An optical encoder reads a glass disc on the end of a motor shaft running at up to 4500 rpm. The disc needs a true, square carrier that also clamps the rear bearing's inner ring.

Datum: that ring's rear face, z rearward.

- Ring: bore 6, outside Ø10.2.
- Shaft end: Ø5 h6 up to z = 9.15, with an M2.5 thread 5 deep. The M2.5 × 6 screw has a head Ø5 × 2.1.
- Disc: Ø22, bore 9, 1 thick, front face at z = 13.15. It is glued and centred under a microscope while the glue is wet.
- A fixed mask sits 0.3 behind the disc, so nothing may stand above z = 14.15.
- Passage through a fixed deck: Ø9.6, z = 3.65 to 5.15.
- A Ø4.7 lamp at radius 9 ends at z = 11.65; its beam must stay clear.
- 60,000 a year.

Run-out at the disc is read as a position error, so nose, bore and disc seat are turned in one chucking, from light 6061-T6 bar.

The 8.4 mm nose passes the 9.6 mm opening with 0.6 mm all round and bears on the inner ring only. The bore is 5.02 mm and ends at 9.65 mm, 0.5 mm beyond the shaft, so the screw's force goes through the nose into the ring and not into the shaft end. A 2.2 mm web carries the screw head.

The head lies in a 5.4 mm recess and ends 0.2 mm below the disc's rear face, clear of the mask. The disc rests on a 12.8 mm flange, 1 mm thick. Its rim at radius 6.4 mm stays clear of the lamp's beam, which begins at 6.65 mm. The spigot is 8.9 mm in a 9 mm disc bore, leaving 0.05 mm each way for centring.

CAD program (FreeCAD, mm):

```python
"""Disc hub. Its nose clamps the rear bearing's inner ring; z = 0 is that face."""

import FreeCAD as App
import Part
from FreeCAD import Vector

LEAD_IN = 0.3
FLANGE_T = 5
FRAME_AT = FLANGE_T
FRAME_LEN = 45.5
BRACKET_AT = FRAME_AT + FRAME_LEN
BRACKET_T = 8
BRACKET_BOSS_H = 1.2
BEARING_PROUD = 0.15  # the rear bearing stands this far out of its bracket
BRACKET_BACK_AT = BRACKET_AT + BRACKET_T
RETAINER_AT = BRACKET_BACK_AT + BRACKET_BOSS_H + BEARING_PROUD
SMALL_HOLE = 2.8
STUB_D = 5
STUB_END_AT = 69
DISC_AT = 73
DISC_ID = 9
DISC_T = 1
HUB_D, HUB_FLANGE_D, HUB_FLANGE_T, HUB_WEB, HUB_HEAD_BORE = 8.4, 12.8, 1, 2.2, 5.4
HUB_BORE_END_AT = STUB_END_AT + 0.5
HUB_SCREW_AT = HUB_BORE_END_AT + HUB_WEB
HUB_AT = RETAINER_AT


def turned(*corners):
    """A half section of (diameter, z) corners, ready to revolve about z."""
    points = [Vector(d / 2, 0, z) for d, z in corners]
    return Part.Face(Part.makePolygon(points + points[:1]))


HUB_BORE = STUB_D + 0.02
HUB_SPIGOT_D = DISC_ID - 0.1  # the disc is centred under a microscope while the glue is wet

disc, bore_end, seat = (at - HUB_AT for at in (DISC_AT, HUB_BORE_END_AT, HUB_SCREW_AT))
section = turned((HUB_BORE + 2 * LEAD_IN, 0), (HUB_D, 0), (HUB_D, disc - HUB_FLANGE_T), (HUB_FLANGE_D, disc - HUB_FLANGE_T), (HUB_FLANGE_D, disc),
                 (HUB_SPIGOT_D, disc), (HUB_SPIGOT_D, disc + DISC_T), (HUB_HEAD_BORE, disc + DISC_T), (HUB_HEAD_BORE, seat), (SMALL_HOLE, seat),
                 (SMALL_HOLE, bore_end), (HUB_BORE, bore_end), (HUB_BORE, LEAD_IN))
hub = section.revolve(Vector(0, 0, 0), Vector(0, 0, 1), 360)

result = hub
Part.show(result)
```
